Please design the M6 x 1, class 6H nut that floats in a sheet metal spring cage. Heights are from the cage's floor, distances from its centre.

- Floor: flat to 5.3 mm on two opposite sides, then curving up at 0.6 mm radius into walls. These stand at 5.9 mm low down and 6.2 mm at height 4.8.
- End stops: 5.85 mm on the other two sides, 2.4 mm high, two a side, each from 3.5 to 5.3 mm off the centre line.
- Shoulders: undersides at height 5.4; their flats start at 4.95 mm once fitted and are 8.5 mm long.

The nut must shift 0.25 mm each way but not spin. When the cage is squeezed, the floor bows and lifts the nut by up to 0.3 mm, and the nut has to stop each wall after about 0.7 mm of travel at height 4.8. The screw arrives slightly off line and pulls the nut onto the shoulders with 3.75 kN. Indoor use. Five million a year, at the lowest cost.

A square block answers most of this: flat sides stop the walls, and corners stop it spinning. At 11 mm wide it meets each wall after 6.2 − 5.5 = 0.7 mm and leaves 0.35 mm to the end stops.

A plain underside would sit on the floor's bends, since 5.5 mm is more than 5.3 mm. I chamfer it at 20 degrees outside 10 mm diameter, which gives 0.3 mm of shift.

Thickness is 4.7 mm. That leaves 0.7 mm under the shoulders, more than the floor's bow. Both mouths have a 6.7 mm countersink, and the upper one guides the screw. Three full turns remain, at about 3,750 / (π × 6 × 3.0 × 0.75) = 88 MPa in shear. Low-carbon C10C is enough, without hardening.

It is cold formed from wire, pierced, tapped and zinc plated, with 0.8 mm corners and eased edges to suit the tools. The top's flat reaches 5.3 mm, so only a narrow strip bears on each shoulder, and the nut will bed in there.

The model, in CadQuery:

```python
"""Nut."""

from math import radians, tan
import cadquery as cq

THREAD = 6  # ISO 261 M6 x 1, class 6H
NUT_SIDE = 11
NUT_HEIGHT = 4.7
NUT_CORNER = 0.8
NUT_EDGE = 0.2
CROWN_D = 13.5  # outside this circle the bearing face falls away to the corners
CROWN_ANGLE = 30
CHAMFER_D = 10  # the underside is chamfered, and so clears the cage's bends as the nut floats
CHAMFER_ANGLE = 20
COUNTERSINK = 6.7  # 90 degrees

nut = (
    cq.Workplane("XY")
    .rect(NUT_SIDE, NUT_SIDE)
    .extrude(NUT_HEIGHT)
    .edges("|Z")
    .fillet(NUT_CORNER)
    .faces(">Z")
    .edges()
    .fillet(NUT_EDGE)
)

# crowned corners on top, a chamfer underneath
drop = (NUT_SIDE - CROWN_D / 2) * tan(radians(CROWN_ANGLE))
rise = (NUT_SIDE - CHAMFER_D / 2) * tan(radians(CHAMFER_ANGLE))
chamfer = (
    cq.Workplane("XZ")
    .polyline([(CHAMFER_D / 2, 0), (NUT_SIDE, 0), (NUT_SIDE, rise)])
    .close()
    .revolve(360, (0, 0), (0, 1))
)
crown = (
    cq.Workplane("XZ")
    .polyline([(CROWN_D / 2, NUT_HEIGHT), (NUT_SIDE, NUT_HEIGHT - drop), (NUT_SIDE, NUT_HEIGHT)])
    .close()
    .revolve(360, (0, 0), (0, 1))
)
nut = nut.cut(chamfer).cut(crown)
nut = (
    nut.faces("%CONE")
    .faces("<Z")
    .edges()
    .filter(lambda e: e.Center().z > NUT_EDGE / 2)
    .fillet(NUT_EDGE)
)

# thread hole, countersunk at both ends
sink = (COUNTERSINK - THREAD) / 2
hole = (
    cq.Workplane("XZ")
    .polyline(
        [
            (0, 0),
            (COUNTERSINK / 2, 0),
            (THREAD / 2, sink),
            (THREAD / 2, NUT_HEIGHT - sink),
            (COUNTERSINK / 2, NUT_HEIGHT),
            (0, NUT_HEIGHT),
        ]
    )
    .close()
    .revolve(360, (0, 0), (0, 1))
)

result = nut.cut(hole)
```
